Everything in this sub-micro servo hangs from its middle case. Datum: middle of the servo's base, z up, x towards the motor, in mm.

- Covers meet it at z 4 and z 10, outline 16 × 8.2; M1 screws pass at x ±6.9, y ±3. Both covers' rooms are 6.8 wide, the upper one's with round ends about x ±3.9.
- Motor: 6 across, x 3.94, top at z 9.2, nose 2.3 × 0.5.
- Sensor: 6 across, 2.5 high, x −3.9, top at z 9.2, flat 2.6 from its axis facing the motor. Its 0.9 shaft turns in a 0.95 bore and takes 11 N sideways at stall; the sensor must not.
- Gear pin: 0.8, x 0.02, from z 8.3 up. Its first wheel, 6.5 across, starts at z 10.15. A gear on the sensor's shaft starts at z 11.1.
- Board: top at z 2.8, edges y ±3.3; hold it down.
- Lead: three 0.8 cores on z 1.3, in the lower cover's 2.6 wide notch at x −8.

IP67; 50,000 yearly.

Gear centres decide the material: PBT-GF30 hardly swells in damp air. It is moulded, parted at the low seam.

A 0.8 mm deck carries the train. Motor and sensor sit in pockets 0.1 mm wider than they are, 2.5 mm deep; the room below is wider, so they enter easily. The shaft's hole is 0.92 mm and runs on up a post to z 11.1, which gives about 1.75 mm of bearing past its lead-in and keeps side load off the sensor. The post is open towards the pin, where the first wheel passes. The pin's hole is 0.01 mm tight.

Two lips 0.8 mm high fit the upper cover's round ends. Four ribs reach down to z 2.8 and hold the board.

Walls of 0.7 mm are too thin for a gasket, so each seam face has a sealant groove, 0.3 × 0.25 mm, with an eye round every screw. A tongue under a small hood squeezes the lead's cores by 0.15 mm.

The part in build123d (millimetres):

```python
"""Middle case."""

import functools
import math
from build123d import *

CASE_L, CASE_W, CORNER_R = 16, 8.2, 0.4
LOW_SEAM = 4
HIGH_SEAM = 10
WALL, FLOOR = 0.7, 0.8
ROOM_L, ROOM_W = CASE_L - 2 * WALL, CASE_W - 2 * WALL
DRAFT = 0.5
HOOD_W, HOOD_OUT, HOOD_Z, HOOD_R = 3.8, 0.8, 1.1, 0.3
NOTCH_W, NOTCH_Z = 2.6, 1.3
LEAD_SQUEEZE = 0.15  # of the cores' insulation, in the notch
GLUE_FIT = 0.1
GEAR_FIT = 0.02
CLOSE_FIT = 0.01
LIGHT_PRESS = 0.01
SEAM_FIT = 0.05
LEAD_IN = 0.3
SCREW_X, SCREW_Y = 6.9, 3
SCREW_CLEAR_D = 1.1
CENTRES = 3.92  # 0.02 over nominal, for backlash
OUTPUT_X = -3.9
PIN_X = OUTPUT_X + CENTRES
MOTOR_X = PIN_X + CENTRES
GEAR_1 = (10.15, 10.95, 12.05)
GEAR_2 = (11.1, 11.9, 13.1)
PIN_D = 0.8
PIN_Z = 8.3
SEAL_LAND, SEAL_W, SEAL_DEPTH, SEAL_EYE_R, SEAL_DRAFT = 0.2, 0.3, 0.25, 0.8, 10
LEAD_SEAL = WALL / 2  # width and depth of the step in the tongue's tip, for sealant
DECK_UNDER = HIGH_SEAM - FLOOR
LIP_T, LIP_H, LIP_HALF, LIP_DRAFT = 0.7, 0.8, 55, 5
PIN_PAD_D, GEAR_POST_R, GEAR_POST_HALF = 2, 1.4, 100
CORING_D, CORING_Y = 1.5, 2
MOTOR_D = 6
MOTOR_NOSE_D = 2.3
MOTOR_ROOM_R = 3.15
POT_D, POT_H, POT_FLAT, POT_ROOM_R = 6, 2.5, 2.6, 3.2
POT_Z = DECK_UNDER - POT_H
POT_SHAFT_D = 0.9
BOARD_Z = 2.2
BOARD_T = 0.6
BOARD_TOP = BOARD_Z + BOARD_T
LEDGES, LEDGE_W = [(0.5, 2), (-5.5, 0.5)], 0.6
CORE_D = 0.8
ON_BASE = (Align.CENTER, Align.CENTER, Align.MIN)
HANGING = (Align.CENTER, Align.CENTER, Align.MAX)


def polar(radius, degrees):
    return radius * math.cos(math.radians(degrees)), radius * math.sin(math.radians(degrees))


def screw_places(*ends):
    return [(end * SCREW_X, side * SCREW_Y) for end in ends for side in (-1, 1)]


def sector(x, inner, outer, middle, half):
    """A piece of a ring about (x, 0)."""
    with BuildSketch() as sketch:
        with BuildLine():
            ThreePointArc(*[polar(outer, middle + a) for a in (-half, 0, half)])
            Line(polar(outer, middle + half), polar(inner, middle + half))
            ThreePointArc(*[polar(inner, middle + a) for a in (half, 0, -half)])
            Line(polar(inner, middle - half), polar(outer, middle - half))
        make_face()
    return Pos(x, 0) * sketch.sketch


def at_height(z, sketch):
    return Pos(0, 0, z) * sketch


def case_outline():
    with BuildSketch() as sketch:
        RectangleRounded(CASE_L, CASE_W, CORNER_R)
    return sketch.sketch


def well_outline():
    """The way in for potentiometer and motor, over the board"""
    with BuildSketch() as sketch:
        with Locations((OUTPUT_X, 0)):
            Rectangle(MOTOR_X - OUTPUT_X, ROOM_W, align=(Align.MIN, Align.CENTER))
            Circle(POT_ROOM_R)
        with Locations((MOTOR_X, 0)):
            Circle(MOTOR_ROOM_R)
    return sketch.sketch


def ledge_outline(longer=0.0):
    """The four ribs that hold the board"""
    with BuildSketch() as sketch:
        for x, length in LEDGES:
            with Locations([(x, side * (ROOM_W - LEDGE_W + WALL / 2) / 2) for side in (-1, 1)]):
                Rectangle(length + longer, LEDGE_W + WALL / 2)
    return sketch.sketch


def seam_groove(seam, way):
    """The sealant's groove in a seam face of the middle case. An eye round each screw shuts its hole off from the inside"""
    land = SEAL_LAND + (seam - LOW_SEAM) * math.tan(math.radians(DRAFT))
    face = Plane((0, 0, seam), x_dir=(1, 0, 0), z_dir=(0, 0, way))
    with BuildPart() as groove:
        for inset, taper, mode in ((land, SEAL_DRAFT, Mode.ADD), (land + SEAL_W, -SEAL_DRAFT, Mode.SUBTRACT)):
            with BuildSketch(face):
                RectangleRounded(CASE_L - 2 * inset, CASE_W - 2 * inset, SEAL_EYE_R)
            extrude(amount=SEAL_DEPTH, taper=taper, mode=mode)
        with BuildSketch(face):
            with Locations(screw_places(-1, 1)):
                Circle(SEAL_EYE_R)
        extrude(amount=SEAL_DEPTH, taper=SEAL_DRAFT)
    return groove.part


def pot_outline(grown=0.0):
    """The potentiometer's round body with the flat that clocks it"""
    with BuildSketch() as sketch:
        Circle(POT_D / 2 + grown)
        with Locations((POT_FLAT + grown, 0)):
            Rectangle(POT_D, POT_D, align=(Align.MIN, Align.CENTER), mode=Mode.SUBTRACT)
    return sketch.sketch


def lead_tongue():
    """The tongue that grips the lead. Its root bridges the seam's groove, and its tip steps back, so that the sealant passes over the cores"""
    tip = NOTCH_Z + CORE_D - LEAD_SQUEEZE
    with BuildPart() as tongue:
        with BuildSketch(Plane.XY.offset(LOW_SEAM)):
            with Locations((-ROOM_L / 2, 0)):
                Rectangle(WALL + HOOD_OUT / 2, NOTCH_W - 2 * SEAM_FIT, align=(Align.MAX, Align.CENTER))
        extrude(amount=LOW_SEAM - tip, dir=(0, 0, -1), taper=DRAFT)
        with Locations((-ROOM_L / 2, 0, LOW_SEAM)):
            Box(WALL - SEAL_LAND / 2, NOTCH_W - 2 * SEAM_FIT, SEAL_DEPTH, align=(Align.MAX, Align.CENTER, Align.MIN))
        with Locations((-ROOM_L / 2, 0, tip)):
            Box(2 * LEAD_SEAL, NOTCH_W, LEAD_SEAL, align=ON_BASE, mode=Mode.SUBTRACT)
    return tongue.part


@functools.cache
def make_middle_case():
    grip_z = NOTCH_Z + CORE_D
    with BuildPart() as case:
        extrude(at_height(LOW_SEAM, case_outline()), HIGH_SEAM - LOW_SEAM, taper=DRAFT)
        # Room over the board, pockets for motor and potentiometer, coring between them
        extrude(at_height(LOW_SEAM, well_outline()), POT_Z - LOW_SEAM, taper=DRAFT, mode=Mode.SUBTRACT)
        extrude(Pos(OUTPUT_X, 0, POT_Z) * pot_outline(GLUE_FIT / 2), POT_H, mode=Mode.SUBTRACT)
        extrude(Pos(OUTPUT_X, 0, POT_Z) * pot_outline(LEAD_IN / 2), LEAD_IN, taper=30, mode=Mode.SUBTRACT)
        with Locations((MOTOR_X, 0, POT_Z)):
            Cylinder((MOTOR_D + GLUE_FIT) / 2, POT_H, align=ON_BASE, mode=Mode.SUBTRACT)
            Cone(MOTOR_ROOM_R - GEAR_FIT, MOTOR_D / 2, LEAD_IN, align=ON_BASE, mode=Mode.SUBTRACT)
        with Locations((PIN_X, -CORING_Y, POT_Z), (PIN_X, CORING_Y, POT_Z)):
            Cone(CORING_D / 2, CORING_D / 2 - POT_H * math.tan(math.radians(2 * DRAFT)), POT_H, align=ON_BASE, mode=Mode.SUBTRACT)
        # Four ribs reach into the bottom cover and locate it; their tips are the board's seat
        extrude(at_height(POT_Z, ledge_outline()), POT_Z - BOARD_TOP, dir=(0, 0, -1), taper=DRAFT)
        with BuildSketch(Plane.YZ):
            for side in (-1, 1):
                corners = [(0, LOW_SEAM), (-SEAM_FIT, BOARD_TOP + LEAD_IN), (-LEAD_IN / 2, BOARD_TOP), (WALL, BOARD_TOP), (WALL, LOW_SEAM)]
                Polygon(*[(side * (ROOM_W / 2 - SEAM_FIT + y), z) for y, z in corners[::side]], align=None)
        extrude(amount=CASE_L, both=True, mode=Mode.SUBTRACT)
        # Grooves for the sealant
        add([seam_groove(LOW_SEAM, 1), seam_groove(HIGH_SEAM, -1)], mode=Mode.SUBTRACT)
        # Hood over the lead, and the tongue that grips it in the cover's notch
        with BuildSketch(Plane.XY.offset(LOW_SEAM)):
            with Locations((-CASE_L / 2 - SEAM_FIT, 0)):
                RectangleRounded(HOOD_OUT, HOOD_W, HOOD_R, align=(Align.MAX, Align.CENTER))
        extrude(amount=LOW_SEAM - HOOD_Z, dir=(0, 0, -1), taper=DRAFT)
        with Locations((-CASE_L / 2, 0, grip_z)):
            Box(3 * HOOD_OUT, NOTCH_W, grip_z, align=HANGING, mode=Mode.SUBTRACT)
        add(lead_tongue())
        # On the gear deck: two lips that locate the top case, the pad under gear 1 and the post under gear 2
        for x, middle in ((-(ROOM_L - ROOM_W) / 2, 180), ((ROOM_L - ROOM_W) / 2, 0)):
            outer = (ROOM_W - CLOSE_FIT) / 2
            extrude(at_height(HIGH_SEAM, sector(x, outer - LIP_T, outer, middle, LIP_HALF)), LIP_H, taper=LIP_DRAFT)
        with Locations((PIN_X, 0, HIGH_SEAM)):
            Cylinder(PIN_PAD_D / 2, GEAR_1[0] - HIGH_SEAM, align=ON_BASE)
        extrude(at_height(HIGH_SEAM, sector(OUTPUT_X, POT_SHAFT_D / 4, GEAR_POST_R, 180, GEAR_POST_HALF)), GEAR_2[0] - HIGH_SEAM)
        # Holes for the motor's nose, the gear pin and the screws, and the output's lower bearing, which runs on up the post.
        # It is closer than the potentiometer's own bore, so the sensor takes no side load
        with Locations((MOTOR_X, 0, DECK_UNDER)):
            Cylinder((MOTOR_NOSE_D + GEAR_FIT) / 2, FLOOR, align=ON_BASE, mode=Mode.SUBTRACT)
        with Locations((OUTPUT_X, 0, DECK_UNDER)):
            Cylinder((POT_SHAFT_D + GEAR_FIT) / 2, GEAR_2[0] - DECK_UNDER, align=ON_BASE, mode=Mode.SUBTRACT)
            Cone((POT_SHAFT_D + LEAD_IN) / 2, POT_SHAFT_D / 2, LEAD_IN / 2, align=ON_BASE, mode=Mode.SUBTRACT)
        with Locations((PIN_X, 0, GEAR_1[0])):
            Cylinder((PIN_D - LIGHT_PRESS) / 2, GEAR_1[0] - PIN_Z, align=HANGING, mode=Mode.SUBTRACT)
            Cone(PIN_D / 2 - LIGHT_PRESS, PIN_D / 2 + LEAD_IN / 2, LEAD_IN, align=HANGING, mode=Mode.SUBTRACT)
        half = (HIGH_SEAM - LOW_SEAM) / 2
        waist = SCREW_CLEAR_D / 2 - half * math.tan(math.radians(DRAFT))
        with Locations([(x, y, LOW_SEAM + half) for x, y in screw_places(-1, 1)]):
            Cone(SCREW_CLEAR_D / 2, waist, half, align=HANGING, mode=Mode.SUBTRACT)
            Cone(waist, SCREW_CLEAR_D / 2, half, align=ON_BASE, mode=Mode.SUBTRACT)
    return case.part


result = make_middle_case()
```
